Where a tilting camera's trunnion passes through the wall of its fork, water must be stopped before it reaches the bearing. Distances count from the wet side of the 8.5 mm wall. The wall has a 16 mm hole for the first 2 mm and a 19 mm one beyond. The bearing, 10 x 19 x 5, fills the last 5 mm. The trunnion is 9.98 mm in diameter and carries an O-ring of 1 mm cord, centred at 1.8 mm, in a groove with an 8.4 mm root. It swings ±138° at 25°/s, in sewage with grit and down to 10 m. The work calls for 60 a year.

An O-ring that swings in a soft or coated bore soon wears a leak path, so I give it a separate ring of 303 stainless, turned from bar. Its bore is finished in the chucking that turns its seat, so the two run true.

The bore is 10.1 mm. The O-ring then has 0.85 mm of height for its 1 mm cord, a squeeze of 15%, and the trunnion does not touch the ring.

A 16.03 mm seat presses into the wall's small hole, where retaining compound seals it. The 18.8 mm flange lands on the step, so the ring's position does not depend on how hard it is pressed.

It is 3.5 mm long, just what the bearing leaves. The top face is cut back by 0.4 mm inside 14.2 mm, so that it supports only the bearing's outer ring and the inner one turns free.

CAD program (OpenSCAD, mm):

```openscad
// Seal ring. Pressed down on a shoulder in the cheek, under its bearing; the trunnion's O-ring runs in it.

$fn = 96;

PRESS = 0.03;
B6800 = [10, 19, 5];
THROAT_HALF = 33;
CHEEK_FLOOR = 41.5;
SEAL_RING_SEAT = [16, 2];

seat = SEAL_RING_SEAT[0];
step = SEAL_RING_SEAT[1];
flange = B6800[1] - 0.2;
bore = B6800[0] + 0.1;
length = CHEEK_FLOOR - B6800[2] - THROAT_HALF;

seat_chamfer = 0.3;
bore_chamfer = 0.4;

// A round piece, from the (diameter, z) corners of half its section.
module turned(points) {
    rotate_extrude()
        polygon([for (p = points) [p[0] / 2, p[1]]]);
}

turned([
    [bore, 0],
    [seat + PRESS - 2 * seat_chamfer, 0],
    [seat + PRESS, seat_chamfer],
    [seat + PRESS, step],
    [flange, step],
    [flange, length],
    [15, length],
    [14.2, length - 0.4],
    [bore + 2 * bore_chamfer, length - 0.4],
    [bore, length - 0.4 - bore_chamfer]
]);
```
